A drone's folding arm is a channel open at the bottom, and this part closes it and forms the landing leg. Datum is the hinge axis at the root's underside, y toward the motor, z up. The channel is 6 mm wide between 1 mm walls; its outer face starts at x 10.2 and leans out by 3.2°. Its rim lies at z 0, and at z -2.8 from y 20 on. It ends in a round pod, 17.2 mm inside, about the motor axis at (9.5, 78.8). Bosses with pilot holes for 1.7 mm screws end at z -0.2, at (7.7, 27) and (9.7, 62). Beside the pod, 10.1 mm from the motor axis at 62° from x, a tapered peg of about 4.6 x 5 mm hangs 8 mm down from a flat lug at z -0.3. Under the lug the pod's wall is cut away, 7.6 mm wide, to let the leg in. The ground is at z -37.3. A hard landing puts 4.4 N on the foot, from any side. Make 100,000 a year.

Lid and leg are one ABS moulding, which saves a joint where the landing load enters. The lid is 1 mm thick, steps down with the rim and sits inside the channel walls with about 0.12 mm of room. Two cups sink the screw heads.

The leg tapers from 7.6 x 7.4 mm to 4.6 mm square at the foot. It bears directly on the lug, so an upward load bypasses the thin lid, and its hollow core slips over the peg, which takes side loads in place of the screws. With 4.4 N sideways at the foot, 37 mm below the lug, the moment is 163 N mm; the hollow top section has about 50 mm³, so roughly 3 MPa. The core runs down to 2.8 mm above the ground to avoid a thick lump that would sink. On the pod side the upper wall would be 1.7 mm, so a flute there brings it near the 1.1 mm of the others.

The model, in FreeCAD:

```python
"""Front leg left."""

import math
import FreeCAD as App
import Part
from FreeCAD import Vector

PLAY = 0.2
CLEAR = 1.9
SINK = 3.5
LEDGE = 37.1  # height above the ground of the fuselage's ledge under the arm's root
ROOT_Z = LEDGE + PLAY
RING = 5.8
ARM_WIDTH = 8
POD_D = 19.2
FLANK = (10.2, 3.2)  # x of the outer face at the hinge, and its angle
STEP = 16.3  # start of the deep beam
SCREWS = (27, 62)
LEG_ANGLE, LEG_SEAT = 62, -0.3
LONG_LEG = [(9.8, 7.6, 7.4), (10.3, 4.6, 4.6)]  # distance from the motor, length and width: at the top and at the foot
LEG_CORE = [(10.1, 4.8, 5.2), (10.3, 2.6, 2.6)]
COVER = 1.0
UP = Vector(0, 0, 1)


def tan(degrees):
    return math.tan(math.radians(degrees))


def polar(r, degrees):
    return r * math.cos(math.radians(degrees)), r * math.sin(math.radians(degrees))


def rectangle(x0, x1, y0, y1, r=0):
    return [(x0, y0, r), (x1, y0, r), (x1, y1, r), (x0, y1, r)]


def outline(corners, z, inset=0):
    """The wire through corners (x, y, radius) at z, listed anticlockwise, with its edges moved in by inset."""
    spots = [Vector(c[0], c[1], z) for c in corners]
    ends = []
    for k, corner in enumerate(corners):
        a = (spots[k] - spots[k - 1]).normalize()
        b = (spots[(k + 1) % len(spots)] - spots[k]).normalize()
        turn = math.atan2(a.cross(b).z, a.dot(b))
        inward = UP.cross(a + b).normalize()
        spot = spots[k] + inward * (inset / math.cos(turn / 2))
        if len(corner) > 2 and corner[2]:
            r = max(corner[2] - inset * math.copysign(1, turn), 0.2)
            run = r * abs(math.tan(turn / 2))
            middle = spot + inward * math.copysign(r / math.cos(turn / 2) - r, turn)
            ends.append((spot - a * run, middle, spot + b * run))
        else:
            ends.append((spot,))
    edges = []
    for here, after in zip(ends, ends[1:] + ends[:1]):
        if len(here) == 3:
            edges.append(Part.Arc(*here).toShape())
        if (after[0] - here[-1]).Length > 1e-5:
            edges.append(Part.LineSegment(here[-1], after[0]).toShape())
    return Part.Wire(edges)


def peg(at, d, z0, z1):
    """A round post or hole, d across."""
    return Part.makeCylinder(d / 2, z1 - z0, Vector(at[0], at[1], z0))


def flank(y, inward=0):
    """A point on the arm's outer face, or this far in from it."""
    x, angle = FLANK
    return x + y * tan(angle) - inward, y


def arm_plan():
    """Beam and neck, up to 4 mm short of the middle of the pod."""
    neck, end = 140, motor[1] - 4
    start, way = polar(RING, neck), polar(1, neck + 90)
    run = (flank(start[1], ARM_WIDTH)[0] - start[0]) / (way[0] - way[1] * tan(FLANK[1]))
    meet = (start[0] + way[0] * run, start[1] + way[1] * run, 4)
    return [start, flank(0), flank(end), flank(end, ARM_WIDTH), meet]


def arm_underside(lift=0):
    """The line of the arm's lower rim in side view: under the root, down the step, and along the beam."""
    shift = lift * 0.42
    return [(9, lift), (STEP + shift, lift), (STEP + 1 - low + shift, low + lift), (120, low + lift)]


def leg_section(z, r, length, width):
    return outline(rectangle(r - length / 2, r + length / 2, -width / 2, width / 2, 1.2), z)


motor, low = (9.5, 78.8), -2.8
floor = -ROOT_Z
leg_place = App.Placement(Vector(motor[0], motor[1], 0), App.Rotation(UP, LEG_ANGLE))

# cover under the arm and the pod
beam = Part.Face(outline(arm_plan(), low - 1, 1.12)).extrude(Vector(0, 0, 4 - low))
pod = peg(motor, POD_D - 2.25, low - 1, 3).rotated(Vector(motor[0], motor[1], 0), UP, -90)
side = [Vector(-60, y, z) for y, z in arm_underside() + arm_underside(COVER)[::-1]]
band = Part.Face(Part.makePolygon(side + side[:1])).extrude(Vector(120, 0, 0))
part = beam.fuse(pod).removeSplitter().common(band).removeSplitter()

for y in SCREWS:  # cups for the screws' heads
    at = flank(y, ARM_WIDTH / 2)
    part = part.fuse(peg(at, SINK + 1.8, low + 0.5, low + 2.6))
    part = part.cut(peg(at, CLEAR, low, low + 3))
    part = part.cut(peg(at, SINK - 0.1, low - 1, low + 1.6))

# leg, rounded at the foot
leg = Part.makeLoft([leg_section(z, *row) for z, row in zip((low + 0.5, floor), LONG_LEG)], True, True)
leg = leg.makeFillet(0.8, [e for e in leg.Edges if e.CenterOfMass.z < floor + 0.1])
seat = Part.Face(leg_section(low + 0.5, *LONG_LEG[0])).extrude(Vector(0, 0, LEG_SEAT - low - 0.5))
foot, lean = Vector(LONG_LEG[0][0] - 3.7, 0, low - 26), Vector(-0.045, 0, 1)
flute = Part.makeCone(0.9, 1.7, 26, foot, lean).rotated(foot, lean, 180)
leg = leg.fuse(seat).cut(flute)
part = part.fuse(leg.transformed(leg_place.toMatrix()))

# the hollow of the leg, open upward
core = Part.makeLoft([leg_section(z, *row) for z, row in zip((LEG_SEAT + 0.5, 2.8 - ROOT_Z), LEG_CORE)], True, True)
part = part.cut(core.transformed(leg_place.toMatrix()))

result = part
Part.show(result)
```
